- Keeps a robot's battery pack down on the bottom plate and from shifting sideways. The pack slides in and out lengthwise beneath it.
- Datum: the pack's centre line on the plate's top.
- Pack: 144 mm wide, 96 mm high, 220 mm long, 4.5 kg, edges rounded 4 mm. Its middle lies 74 mm ahead of this part's middle, and only this part holds it down. A foam pad, 4 mm thick when squeezed, goes between its top and this part.
- Plate: four 4.5 mm holes, 87 mm to either side and 15 mm fore and aft of the part's middle, reached only from below. Openings in the plate begin 113 mm from the centre line.
- Adhesive cable mounts, 16 mm square, need flat upright faces: one each side, 58 mm up and 8 mm aft of the middle, and one on the left, 84 mm up.
- Jolts: 2 g upward, 90 N at the pack's middle.
- 2,400 a year, indoors.

The shape is a bridge with two feet, so one strip of sheet does it: DC01, 2 mm thick and 50 mm wide, laser-cut, folded four times and zinced. At 2,400 a year it needs no tool of its own.

Inside it is 146 mm wide, 1 mm clear each side so that the pack slides, and 100 mm high for pack and squeezed foam. The pack's 4 mm edges clear the 2 mm inside bends.

The 90 N jolt acts 74 mm ahead of the strap, so the pack tips about its rear edge, 36 mm behind the strap's middle, and pushes the strap up with 90 × 110/36 = 275 N. I treat the top as a simple beam: 275 × 146/8 = 5.0 N m. A 1.5 mm sheet has 18.8 mm³ against that, or 268 MPa. The stiff corners roughly halve it, to about 140 MPa, at which DC01 may already yield.

So 1.5 mm would leave no margin, and the sheet is 2 mm. That gives 33.3 mm³ and 151 MPa as a simple beam, or about 80 MPa with the stiff corners.

As the screws come from below, each foot has two 5.4 mm holes for pressed-in M4 nuts, which nobody has to hold. The feet end at 95 mm, well short of the plate's openings. The 50 mm width gives each foot two screws 30 mm apart and the upright sides room for the cable mounts.

The part in CadQuery (millimetres):

```python
"""Battery strap."""

import cadquery as cq

CLINCH = {3: (4.2, 6.3, 1.5), 4: (5.4, 7.9, 2), 6: (8.7, 11, 4)}  # self-clinching nuts: hole, body, height
BATTERY = (144, 220, 96)
BATTERY_PLAY = 1
PAD_T = 4
STRAP_T = 2  # 1.5 may yield when a jolt tips the pack
STRAP_W = 50
STRAP_SCREW = (87, 15)


def across(points):
    """A line of points on the left side, continued from its mirror image."""
    return [(-x, y) for x, y in reversed(points) if x] + list(points)


STRAP_X = BATTERY[0] / 2 + BATTERY_PLAY + STRAP_T
end, top = STRAP_SCREW[0] + 8, BATTERY[2] + PAD_T

under = across([(STRAP_X - STRAP_T, top), (STRAP_X - STRAP_T, 0), (end, 0)])
over = across([(STRAP_X, top + STRAP_T), (STRAP_X, STRAP_T), (end, STRAP_T)])


def at_bend(edge):
    """Whether an edge lies at a bend rather than at an end of the strap."""
    return abs(edge.Center().x) < STRAP_X + 1


# the inside bend radius is one thickness
strap = (
    cq.Workplane("XZ")
    .polyline(under + over[::-1])
    .close()
    .extrude(STRAP_W / 2, both=True)
    .edges("|Y and (not (<Z or >Z))")
    .filter(at_bend)
    .fillet(STRAP_T)
    .edges("|Y and (<Z or >Z)")
    .filter(at_bend)
    .fillet(2 * STRAP_T)
)

holes = (
    cq.Workplane("XY")
    .rarray(2 * STRAP_SCREW[0], 2 * STRAP_SCREW[1], 2, 2)
    .circle(CLINCH[4][0] / 2)
    .extrude(STRAP_T)
)

result = strap.cut(holes)
```
